- The part takes 630 A, and 35 kA for 1 s, from an aluminium cable barrel into a bushing's contact.
- Datum: crossing of the bushing axis (x) and the cable axis (z, cable at -z).
- Bushing contact: flat, 22 mm across, at x = -10, with an M16 stud on the x axis.
- Clamping washer: 30 mm outside, 13 mm bore, bearing at x = 4. Clamp load 17 kN.
- Barrel: solid aluminium end, 28 mm across, meeting this part at z = -39.
- Rubber round it: a 42 mm bore, then a slot 35 mm wide from x = -10.5 to 4.5 with a round end at z = 18. The slot must grip the part's rim and centre it.
- The cable conductor runs at 2.6 A/mm²; stay well below that between the barrel and the contact.
- 30,000 a year.

Copper ETP gives the conductivity, and forging gives a disc, a flat neck and a round stub in one piece with little waste.

The disc is 36 mm across at its widest, 1 mm more than the slot, so the rubber grips its rim. It is 14 mm thick between its machined faces. The 17 mm hole clears the M16 stud and leaves a contact ring of 153 mm². At 17 kN that is about 110 MPa, so the copper will bed in a little.

The neck is 13 mm thick and widens from 26 mm at the stub to 33 mm at the disc. At its smallest, where the cone begins, it measures 346 mm² with its draft and radii, or 1.8 A/mm², well below the cable. It lies 0.5 mm below both disc faces, so the cutter that faces the disc clears it. A cone then widens it into the 28 mm stub, which matches the barrel for friction welding.

The forging has 3° of draft, and 3 mm radii on the disc's rim and the stub's shoulder. The neck's four long edges are rounded too, because a forging die can't fill sharp ones: to 3 mm on the washer side and 7 mm on the bushing side, where 3 mm would leave two corners 0.6 mm proud of the stub. A parallel neck 27 mm wide would turn into the disc's rim through a sharp 41°; the widening cuts that to 15°. The inside corners left round the neck's two ends turn through up to 60°, and need 3 mm from rounded edges in the die. The model leaves these radii out, so the die's drawing must call for them. The disc has 1 mm of stock on each face and the weld face 2 mm. The finished lug is tinned.

The model, in build123d:

```python
"""Lug palm."""

from math import radians, tan
from build123d import *

PALM_D, PALM_T, PALM_HOLE = 36, 14, 17
FORGE_DRAFT, FORGE_R, FORGE_STOCK = 3, 3, 1
CONTACT_X = -10
SEAT_X = CONTACT_X + PALM_T  # the face under the washer
SHANK_FOOT_W, SHANK_TOP_W, SHANK_FRONT_R, SHANK_RELIEF = 26, 35, 7, 0.5  # its widths are those of its buried ends
STUB_D, STUB_TOP, STUB_FULL, WELD_Z = 28, -24, -34, -39


def profile(*corners):
    """A closed outline through corners (u, v), or (u, v, radius) where it is rounded."""
    with BuildSketch() as outline:
        Polygon(*[c[:2] for c in corners], align=None)
        for u, v, radius in (c for c in corners if len(c) == 3):
            fillet(outline.vertices().sort_by_distance((u, v, 0))[0], radius)
    return outline.sketch


def revolved(axis, *corners):
    """The profile, drawn in the XZ plane, turned about an axis."""
    with BuildPart() as body:
        with BuildSketch(Plane.XZ):
            add(profile(*corners))
        revolve(axis=axis)
    return body.part


def palm_forging():
    """The copper half of the lug, with stock on its contact faces and on its weld face."""
    rim = [(x, PALM_D / 2 - abs(x) * tan(radians(FORGE_DRAFT)), FORGE_R) for x in (CONTACT_X - FORGE_STOCK, SEAT_X + FORGE_STOCK)]
    stub_end = WELD_Z - 2 * FORGE_STOCK
    with BuildPart() as palm:
        add(revolved(Axis.X, (rim[0][0], 0), rim[0], (0, PALM_D / 2), rim[1], (rim[1][0], 0)))
        # The neck: round-edged, and widening from inside the stub to inside the disc
        front, rear = CONTACT_X + SHANK_RELIEF, SEAT_X - SHANK_RELIEF
        for height, width in ((STUB_FULL - 1, SHANK_FOOT_W), (0, SHANK_TOP_W)):
            front_y = width / 2 - abs(front) * tan(radians(FORGE_DRAFT))
            rear_y = width / 2 - abs(rear) * tan(radians(FORGE_DRAFT))
            with BuildSketch(Plane.XY.offset(height)):
                add(profile((0, width / 2), (front, front_y, SHANK_FRONT_R), (front, -front_y, SHANK_FRONT_R),
                            (0, -width / 2), (rear, -rear_y, FORGE_R), (rear, rear_y, FORGE_R)))
        loft()
        add(revolved(Axis.Z, (0, STUB_TOP), (SEAT_X - 1, STUB_TOP), (STUB_D / 2, STUB_FULL, 3), (STUB_D / 2, stub_end), (0, stub_end)))
    return palm.part


with BuildPart() as palm:
    add(palm_forging())
    with BuildSketch(Plane.YZ.offset(CONTACT_X - FORGE_STOCK), Plane.YZ.offset(SEAT_X)):
        Circle(PALM_D / 2)
    extrude(amount=FORGE_STOCK, mode=Mode.SUBTRACT)
    split(bisect_by=Plane.XY.offset(WELD_Z))
    with Locations(Plane.YZ):
        Hole(PALM_HOLE / 2)

result = palm.part
```
